Outer skin of a greenhouse carrier. Heights are below the deck's top, which it meets flush; left and right as seen from behind.
- Floor plate 742 × 508 mm, corners R66, at 172 to 178, with a 2 mm foam gap all round; notched 13 deep and 27 wide for the charging socket at the rear.
- Welded in before painting, as parts of their own: six tabs, screwed to the floor plate, which carry the robot when it is lifted, and a ledge for the foam under the deck's edge.
- Rear: control opening 146 × 62 at 76, M4 fixings ±80, ±34 from its centre. At 146 right, a 63 × 53 button pocket at 126 and a 20 mm socket at 171. Battery way 144 wide, from 180 down; its cover's M4 at ±62, 168.
- Front: camera view 86 × 22 at 77. At 147, 18 mm collars ±45 and M4 ±16. Lamps 13 high round both corners at 113.
- Bumper, reaching down to 200: M3 at 191, ±120 in front and on each flank 103 behind the front; 5 mm lead 80 left.
- People lift the 640 N robot by it; 300 N on the button. Spray. 60 a year, no moulds.

Without moulds, a closed band of sheet is the plain answer: 2 mm 5052, laser cut flat with its openings, rolled at the corners and joined by one welded seam, then powder coated white.

The floor plate and its foam gap fix the inside at 746 × 512 mm with R68 corners, so the outside is 750 × 516 mm with R70. The band is 200 mm high, from the deck's top to just below the bumper.

Two millimetres would hold fewer than three turns of an M4 thread. The fixings are therefore plain holes for clinch nuts, 5.4 mm for M4 and 4.2 mm for M3. The button pocket's hole leaves 0.3 mm all round. The lamp slots take 80° of each front corner. The battery way is a notch open at the lower edge, 20 mm high.

Hands go under this edge to lift the robot, so top and bottom edges are broken by 0.3 mm, as are the camera and lamp openings. Hands also reach through the battery way for the pack, and its edges would be sharp as cut: they are broken by 0.3 mm too, inside and out.

The part in build123d (millimetres):

```python
"""Shell. Its lower edge is z = 0, the front is +x and left is +y. The heights below are above the ground, where the deck's top is at 452."""

import math
from build123d import *

CORNERS = {"front left": (1, 1), "front right": (1, -1), "rear left": (-1, 1), "rear right": (-1, -1)}
CLINCH = {3: (4.2, 6.3, 1.5), 4: (5.4, 7.9, 2)}  # hole, body diameter, body height
SHEET = 2  # the usual aluminium sheet
EDGE_BREAK = 0.3  # on top and bottom edges, battery way, camera and lamp openings; the shell is too large to tumble
LENGTH, WIDTH, CORNER = 750, 516, 70
SHELL_Z = 252
DECK_TOP = 452
SHELL_H = DECK_TOP - SHELL_Z
LIGHT_Z = 339
LIGHT_H = 13
LIGHT_ARC = 80
LIGHTS = [Pos(LENGTH / 2 - CORNER, s * (WIDTH / 2 - CORNER), LIGHT_Z) * Rot(0, 0, 45 * s) for s in (1, -1)]
BUMPER_Z = 261
RAIL_SIDE_X, RAIL_FRONT_Y = 272, 120
BUMPER_LEAD = (358, 80)
BOOT_D = 5
PANEL_Z = 376
PANEL_OPEN = (146, 62)
PANEL_SCREWS = [(sx * 80, sy * 34) for sx, sy in CORNERS.values()]
STOP_Y = -146
STOP_Z = 326
POCKET_W = 63
POCKET_H = 53
SOCKET_Z = 281
SOCKET_HOLE = 20.2
NOTCH_W, NOTCH_TOP = 144, 272  # behind the hatch; the battery slides out here
HATCH_SCREW_Y = 62
HATCH_SCREW_Z = 284
CAMERA_Z = 375
PANE = (86, 22)
DOCK_Z = 305
DOCK_Y = 45
DOCK_SCREW_Y = 16
DOCK_BOSS = 18


def sector(inner, outer, arc, plane=Plane.XY):
    """Part of a ring, about the sketch's x axis."""
    with BuildSketch(plane) as sketch:
        Circle(outer)
        Circle(inner, mode=Mode.SUBTRACT)
        Polygon((0, 0), *[polar(4 * outer, a) for a in (-arc / 2, 0, arc / 2)], align=None, mode=Mode.INTERSECT)
    return sketch.sketch


def plan(inset):
    """The body's outline from above, so far inside the shell's outer face."""
    with BuildSketch() as sketch:
        RectangleRounded(LENGTH - 2 * inset, WIDTH - 2 * inset, CORNER - inset)
    return sketch.sketch


def polar(radius, angle):
    return radius * math.cos(math.radians(angle)), radius * math.sin(math.radians(angle))


def pair(span, along="x"):
    return [(s * span / 2, 0) if along == "x" else (0, s * span / 2) for s in (1, -1)]


def rear(y, z):
    """On the shell's rear face, z outward and y up."""
    return Location(Plane((-LENGTH / 2, y, z), x_dir=(0, -1, 0), z_dir=(-1, 0, 0)))


def front(y, z):
    return Location(Plane((LENGTH / 2, y, z), x_dir=(0, 1, 0), z_dir=(1, 0, 0)))


def flank(side, x, z):
    return Location(Plane((x, side * WIDTH / 2, z), x_dir=(-side, 0, 0), z_dir=(0, side, 0)))


RAIL_SCREWS = [*[flank(s, RAIL_SIDE_X, BUMPER_Z) for s in (1, -1)], *[front(s * RAIL_FRONT_Y, BUMPER_Z) for s in (1, -1)]]
edge_break = EDGE_BREAK

on = Pos(0, 0, -SHELL_Z)
with BuildPart() as shell:
    with BuildSketch():
        add(plan(0))
        add(plan(SHEET), mode=Mode.SUBTRACT)
    extrude(amount=SHELL_H)
    with BuildSketch(Plane(on * rear(0, SHELL_Z))):  # the battery way comes first, so that its edges are broken with the lower edge
        RectangleRounded(NOTCH_W, 2 * (NOTCH_TOP - SHELL_Z), 3)
    extrude(amount=-SHEET, mode=Mode.SUBTRACT)
    if edge_break:  # all edges but those across the sheet's thickness and those up the rolled corners
        chamfer([edge for edge in shell.edges() if edge.length > SHEET + 0.1 and abs(edge.length - SHELL_H) > 0.1], edge_break)
    with BuildSketch(Plane(on * rear(0, PANEL_Z))):
        RectangleRounded(*PANEL_OPEN, 4)
        with Locations(*PANEL_SCREWS, *[(s * HATCH_SCREW_Y, HATCH_SCREW_Z - PANEL_Z) for s in (1, -1)]):
            Circle(CLINCH[4][0] / 2)
        with Locations((-STOP_Y, STOP_Z - PANEL_Z)):
            RectangleRounded(POCKET_W + 0.6, POCKET_H + 0.6, 3)
        with Locations((-STOP_Y, SOCKET_Z - PANEL_Z)):
            Circle(SOCKET_HOLE / 2)
    extrude(amount=-SHEET, mode=Mode.SUBTRACT)
    with BuildSketch(Plane(on * front(0, CAMERA_Z))):  # camera window, contacts and bumper lead
        RectangleRounded(*PANE, 8)
        with Locations((0, DOCK_Z - CAMERA_Z)):
            with Locations(*pair(2 * DOCK_Y)):
                Circle(DOCK_BOSS / 2 + 0.25)
            with Locations(*pair(2 * DOCK_SCREW_Y)):
                Circle(CLINCH[4][0] / 2)
        with Locations((BUMPER_LEAD[1], BUMPER_Z - CAMERA_Z)):
            Circle(BOOT_D / 2 + 0.5)
    extrude(amount=-SHEET, mode=Mode.SUBTRACT)
    with Locations(*[on * place for place in RAIL_SCREWS]):
        Hole(CLINCH[3][0] / 2, SHEET)
    for place in LIGHTS:
        extrude(sector(CORNER - 2 * SHEET, CORNER + SHEET, LIGHT_ARC, Plane(on * place)), LIGHT_H / 2, both=True, mode=Mode.SUBTRACT)
    if edge_break:  # the camera's window and the lights' slots, which no flange covers
        window = shell.faces().sort_by(Axis.X)[-1].inner_wires().sort_by(SortBy.LENGTH)[-1]
        slots = [wire for face in shell.faces().filter_by(GeomType.CYLINDER) if face.inner_wires() and face.radius > CORNER - SHEET / 2 for wire in face.inner_wires()]
        chamfer([edge for wire in (window, *slots) for edge in wire.edges()], edge_break)

result = shell.part
```
